This part ties a latch's wire loop to the thin steel wall of a cake pan. Put the datum on the flat seat on the wall, midway between two upright-spaced rivets.

The rivets are 3 mm, 10 mm above and 10 mm below the datum. The loop's crossbar is 2 mm wire, upright, with 23 mm of straight length centred on the datum's height. Its axis lies 10 mm to one side of the rivet line and 2.1 mm off the seat. It turns by about 25° as the latch works, and must never drop out.

The wire pulls away from the rivets, along the wall, with 100 N when shut, 160 N at peak and 200 N in the worst pan. The loop is already bent when the two are joined. Hot washing, 200 °C, no rust. Make 200,000 a year.

Hot washing without rust points to stainless, so this is 1 mm 304 sheet from a progressive die, tumbled. One piece serves as both foot and hook.

A 23 mm wide tongue, as wide as the wire's straight, is curled 200° round the crossbar with 0.1 mm of play all round. It runs outward and back toward the rivets, so the pull presses the wire into the closed side. The 3.2 mm tail ends about 1 mm above the plate, and 2 mm wire can't pass. The hook leaves the die open and is closed round the finished loop.

At 200 N the root of the curl sees 200 × 1.6 / 3.83 = 84 MPa in bending, well below the 210 MPa of soft 304.

The foot is 34 mm high with one curved edge. Its 3.1 mm holes sit 6.5 mm from the straight edge, two diameters, so they keep their shape in piercing.

The model, in OpenSCAD:

```openscad
// Anchor plate.

$fn = 96;

SHEET = 1;
PLAY = 0.1;  // all round the wire, in the hook
WIRE = 2;
FOOT_H = 34;
FOOT_SIDE = 6;
FOOT_PEAK = 9.5;
FOOT_ARC = 75;
FOOT_CORNER = 2;
CORNER = 0.5;
RIVET_PITCH = 20;
RIVET_HOLE = 3.1;
ANCHOR_EDGE = 6.5;
HOOK_X = 10;
HOOK_W = 23;
HOOK_WRAP = 200;
HOOK_TAIL = 3.2;
EYE_R = WIRE / 2 + PLAY;
LAP = 1;     // of the hook into the plate
STEPS = 48;  // in each arc

RIVETS = [for (side = [1, -1]) [0, side * RIVET_PITCH / 2]];

// Corners of the plate: x, y, radius
FOOT = [
    [FOOT_SIDE, -FOOT_H / 2, FOOT_CORNER],
    [FOOT_PEAK, 0, FOOT_ARC],
    [FOOT_SIDE, FOOT_H / 2, FOOT_CORNER]
];
side = [
    [-ANCHOR_EDGE, FOOT_H / 2, CORNER],
    [-ANCHOR_EDGE, HOOK_W / 2, CORNER],
    [-HOOK_X, HOOK_W / 2, 0]
];

// The corners, and their mirror image about the x axis.
function both_sides(corners) = concat(
    corners,
    [for (i = [len(corners) - 1 : -1 : 0]) [corners[i][0], -corners[i][1], corners[i][2]]]
);

// The arc that rounds corner p, between its two neighbours.
function corner_arc(before, p, after, r) =
    r == 0 ? [p] :
    let (
        u = (before - p) / norm(before - p),
        v = (after - p) / norm(after - p),
        half = acos(u * v) / 2,
        centre = p + (u + v) / norm(u + v) * r / sin(half),
        first = p + u * r / tan(half) - centre,
        start = atan2(first[1], first[0]),
        sweep = sign(cross(v, u)) * (180 - 2 * half)
    )
    [for (i = [0 : STEPS])
        let (angle = start + sweep * i / STEPS)
        centre + r * [cos(angle), sin(angle)]];

// A point (x, z) of the hook, at an angle round the eye and then straight on.
function curl_point(radius, wrap, tail = 0) =
    let (angle = -90 - wrap)
    [
        -HOOK_X + radius * cos(angle) + tail * sin(angle),
        SHEET + EYE_R + radius * sin(angle) - tail * cos(angle)
    ];

module rounded_polygon(corners) {
    n = len(corners);
    xy = [for (c = corners) [c[0], c[1]]];
    polygon([
        for (i = [0 : n - 1])
            each corner_arc(xy[(i + n - 1) % n], xy[i], xy[(i + 1) % n], corners[i][2])
    ]);
}

module plate() {
    linear_extrude(SHEET)
        difference() {
            rounded_polygon(concat(FOOT, both_sides(side)));
            for (p = RIVETS)
                translate(p)
                    circle(d = RIVET_HOLE);
        }
}

module hook() {
    outer = EYE_R + SHEET;
    rotate([90, 0, 0])
        linear_extrude(HOOK_W, center = true)
            polygon(concat(
                [[-HOOK_X + LAP, 0]],
                [for (i = [0 : STEPS]) curl_point(outer, HOOK_WRAP * i / STEPS)],
                [
                    curl_point(outer, HOOK_WRAP, HOOK_TAIL),
                    curl_point(EYE_R, HOOK_WRAP, HOOK_TAIL)
                ],
                [for (i = [STEPS : -1 : 0]) curl_point(EYE_R, HOOK_WRAP * i / STEPS)],
                [[-HOOK_X + LAP, SHEET]]
            ));
}

union() {
    plate();
    hook();
}
```
